This cap closes the driven end of a covered stage and carries its motor. Datum: the base's end face, centreline y 0, machine bed z 0; mm.

- Base: M8 at y ±108, z 34; M5 at y ±18, z 8.5; 6 mm dowels standing out 8 at y ±92, z 33; 8 mm slots for roll-in nuts along its underside at y ±86.
- Motor: axis z 45, flange 70 square, spigot 60 × 2.5, four M5 on 75 at 45°; shaft 23 long, its tip 15 inside the base.
- Covers, 249 wide: M4 at y ±109.5, z 93.5 and y ±120, z 57.5.
- Grease nozzles reach in level at y ±82.5, z 64, through 15 mm plugs.
- Seal strips, 26 wide at z 78.5, are clamped on both sides, 6.5 out, by M3 screws 30 apart.
- M16 × 1.5 port at y −69, z 20; M5 earth screw and an earth braid on the side, the braid under a clamp like the strips', at z 32.
- Crash: 16.4 kN outwards at z 84.5, y ±48 and ±80.
- A payload passes at z 106.
- 300 a year.

A crash pushes high on the cap while its bolts sit low, so bending sets the thickness. At the bolts' height the moment is 16.4 kN × 50.5 mm = 830 N m. With 25 mm of 6061-T6 and about 137 mm of width left beside the pocket and holes, that gives about 60 MPa on average, against a yield of about 240.

The cap is milled from plate. The spigot bore and the dowel holes are cut in one set-up, which puts the motor on the screw's axis.

A pocket 72 mm wide, open at the bottom, lets the motor sink 17 mm into the cap. The 8 mm floor that remains holds the M5 threads, 1.6 times their diameter. The pocket stops at z 85, leaving the crown whole.

Above z 32 the outer face leans in by 10°, so the plug holes have level spot faces. The foot has two notches, 16 mm wide. A shallow channel in each side takes an earth braid.

The part in FreeCAD (millimetres):

```python
"""Motor cap."""

import FreeCAD as App
import Part
from FreeCAD import Vector
from math import cos, radians, sin, tan

SIDE = 124.5
AXIS_Z = 45
SLOT_Y = 86
RAIL_Y = 82.5
COVER_SCREW, SIDE_SCREW = (109.5, 93.5), (120, 57.5)
DOWEL_L = 20
DOWEL_IN = 12
DOWEL_SLIP = 6.03
LEAD_IN = 0.5  # chamfer of close fits
THICK, CLAMP, SEAT, HOLE = 25, 6.5, 10, 4.5  # from the inner face to the strip clamps and the cover screws' seats
CAP_Z, CAP_FOOT_Y, CAP_FOOT_Z, CAP_ROUND = (1.5, 105), 119, 11.5, 2
CREASE_Z, LEAN = 32, 10  # above the crease the outer face leans in
CHANNEL_Z, CHANNEL_DEPTH = (23.5, 36), 1  # for an earth braid
NOTCH_W, SLOT_NOTCH = 9, (16, 6)  # the slots take roll-in nuts
PLUG_D = 15
PLUG_HEAD = 18
PORT, PORT_SEAT_D, PORT_SEAT_T = (-69, 20), 30, 18
POCKET_W, POCKET_Z, POCKET_T = 72, 85, 8
STRIP_Z = 78.5
CLAMP_PITCH = 30
LOW_CLAMP_Z = 32
SPIGOT_D = 60
MOTOR_PCD = 75
BLOCK_NIPPLE_Z = 64
X, Y = Vector(1, 0, 0), Vector(0, 1, 0)
BOTH = (-1, 1)


def circle_of(pcd, angles=(45, 135, 225, 315)):
    return [(pcd / 2 * cos(radians(a)), pcd / 2 * sin(radians(a))) for a in angles]


CAP_BOLTS, CAP_SCREWS = [(s * 108, 34) for s in BOTH], [(s * 18, 8.5) for s in BOTH]  # the lower pair
CAP_DOWELS = [(s * 92, 33) for s in BOTH]


def drill(x, places, along, d, depth, pitch=0):
    """Cylinders to cut from places (y, z) at x; with a pitch: tapped to that depth."""
    tools = [Part.makeCylinder(d / 2, depth, Vector(x, y, z), along) for y, z in places]
    if pitch:
        # The drilling under a thread.
        tools += drill(x, places, along, round(d - pitch, 1), depth + 3 * pitch)
    return tools


def ream(x, places, along, d, depth):
    """Reamed holes and the drilling under them."""
    return drill(x, places, along, d, depth) + drill(x, places, along, round(d - 0.2, 1), depth + 1)


def cut_all(shape, tools):
    for tool in tools:
        shape = shape.cut(tool)
    return shape


def mirrored(half):
    return half + [(-u, *rest) for u, *rest in reversed(half)]


def outline(corners, x=0):
    """A face across X through corners (y, z) or (y, z, radius)."""
    points = [Vector(x, c[0], c[1]) for c in corners]
    ends, arcs = [], []
    for i, corner in enumerate(corners):
        p = points[i]
        if len(corner) == 2:
            ends.append((p, p))
            arcs.append(None)
            continue
        radius = corner[2]
        back = (points[i - 1] - p).normalize()
        ahead = (points[(i + 1) % len(points)] - p).normalize()
        half = back.getAngle(ahead) / 2
        start, end = p + back * (radius / tan(half)), p + ahead * (radius / tan(half))
        middle = p + (back + ahead).normalize() * (radius / sin(half) - radius)
        ends.append((start, end))
        arcs.append(Part.Arc(start, middle, end).toShape())
    edges = []
    for i, arc in enumerate(arcs):
        if arc:
            edges.append(arc)
        edges.append(Part.LineSegment(ends[i][1], ends[(i + 1) % len(ends)][0]).toShape())
    return Part.Face(Part.Wire(edges))


CAP_CROWN = [(SIDE, 97.5, 3), (90, CAP_Z[1], 30)]


def cap_outline(x):
    """The feet, slots and channels; the sides and the top stand clear of the crown."""
    low, (wide, high), sunk, inside = CAP_Z[0], SLOT_NOTCH, SIDE - CHANNEL_DEPTH, 4.4
    clear = SIDE + CHANNEL_DEPTH
    return outline(mirrored([
        (SLOT_Y - wide / 2, low), (SLOT_Y - wide / 2, high, inside), (SLOT_Y + wide / 2, high, inside), (SLOT_Y + wide / 2, low),
        (CAP_FOOT_Y, low, 2), (CAP_FOOT_Y, CAP_FOOT_Z, inside), (clear, CAP_FOOT_Z),
        (clear, CHANNEL_Z[0] - 1.5), (sunk, CHANNEL_Z[0] + 1.5, inside),
        (sunk, CHANNEL_Z[1] - 1.5, inside), (clear, CHANNEL_Z[1] + 1.5), (clear, CAP_Z[1] + 1)]), x)


def slope_x(z):
    return -THICK + (z - CREASE_Z) * tan(radians(LEAN))


def cap_wedge():
    """A cap's body with its leaning face and rounded rim; the inner face is at x = 0."""
    wedge = outline(mirrored([(SIDE, 0), *CAP_CROWN])).extrude(X * -THICK)
    low, high, y = CREASE_Z - 10, CAP_Z[1] + 10, -SIDE - 1
    corners = [Vector(slope_x(low), y, low), Vector(slope_x(high), y, high), Vector(slope_x(low), y, high)]
    wedge = wedge.cut(Part.Face(Part.makePolygon(corners + corners[:1])).extrude(Y * (-2 * y)))
    outer = [e for e in wedge.Edges
             if all(abs(v.X - max(-THICK, slope_x(v.Z))) < 1e-4 for v in e.Vertexes)]
    rim = [e for e in outer if abs(e.CenterOfMass.y) > 1 or e.CenterOfMass.z > CREASE_Z + 1]
    return wedge.makeFillet(CAP_ROUND, rim)


def cap_holes():
    """The holes for bolts, screws, grease plugs, clamps and earth."""
    cover_screws = [(s * COVER_SCREW[0], COVER_SCREW[1]) for s in BOTH]
    side_screws = [(s * SIDE_SCREW[0], SIDE_SCREW[1]) for s in BOTH]
    tools = drill(-THICK, CAP_BOLTS, X, 14, 6)
    tools += drill(0, CAP_BOLTS, -X, 9, THICK)
    tools += drill(-THICK, CAP_SCREWS, X, 10, THICK - 5)
    tools += drill(0, CAP_SCREWS, -X, 5.5, THICK)
    tools += drill(-THICK, cover_screws + side_screws, X, NOTCH_W, THICK - SEAT)
    tools += drill(0, cover_screws + side_screws, -X, HOLE, THICK)

    # A spot face in the leaning face and a level hole, in line with the nipples at one height.
    plugs = [(s * RAIL_Y, BLOCK_NIPPLE_Z) for s in BOTH]
    depth = round((BLOCK_NIPPLE_Z - CREASE_Z) * tan(radians(LEAN)) + 2, 1)
    tools += drill(-THICK, plugs, X, PLUG_HEAD + 0.5, depth)
    tools += drill(depth - THICK, plugs, X, PLUG_D, THICK - depth)

    for s in BOTH:
        clamps = [(s * SIDE, z + t * CLAMP_PITCH / 2) for z in (LOW_CLAMP_Z, STRIP_Z) for t in BOTH]
        tools += drill(-CLAMP, clamps, Y * -s, 3, 7, 0.5)
        tools += drill(8.5 - THICK, [(s * SIDE, 16.5)], Y * -s, 5, 10, 0.8)  # earth
    return tools


def cap():
    body = cap_wedge().common(cap_outline(1).extrude(X * -(THICK + 2)))
    depth, width = THICK - SEAT, SIDE - SIDE_SCREW[0]
    for s in BOTH:
        corner = Vector(-THICK - depth, s * SIDE - width, SIDE_SCREW[1] - NOTCH_W / 2)
        body = body.cut(Part.makeBox(2 * depth, 2 * width, NOTCH_W, corner))
    body = cut_all(body, cap_holes())
    return cut_all(body, ream(0, CAP_DOWELS, -X, DOWEL_SLIP, DOWEL_L - DOWEL_IN + 1))


def motor_pocket():
    return outline(mirrored([(POCKET_W / 2, -12), (POCKET_W / 2, POCKET_Z, 6.5)]), -POCKET_T)


body = cap().cut(motor_pocket().extrude(X * -THICK))
motor_taps = [(y, AXIS_Z + z) for y, z in circle_of(MOTOR_PCD)]
body = cut_all(body, drill(-POCKET_T, [(0, AXIS_Z)], X, SPIGOT_D, POCKET_T))
body = cut_all(body, drill(-POCKET_T, motor_taps, X, 5, POCKET_T, 0.8))
body = cut_all(body, drill(-THICK, [PORT], X, PORT_SEAT_D, THICK - PORT_SEAT_T))
body = cut_all(body, drill(-PORT_SEAT_T, [PORT], X, 16, PORT_SEAT_T, 1.5))
body = body.cut(Part.makeCone(SPIGOT_D / 2 + LEAD_IN, SPIGOT_D / 2, LEAD_IN, Vector(-POCKET_T, 0, AXIS_Z), X))

result = body.removeSplitter()
Part.show(result)
```
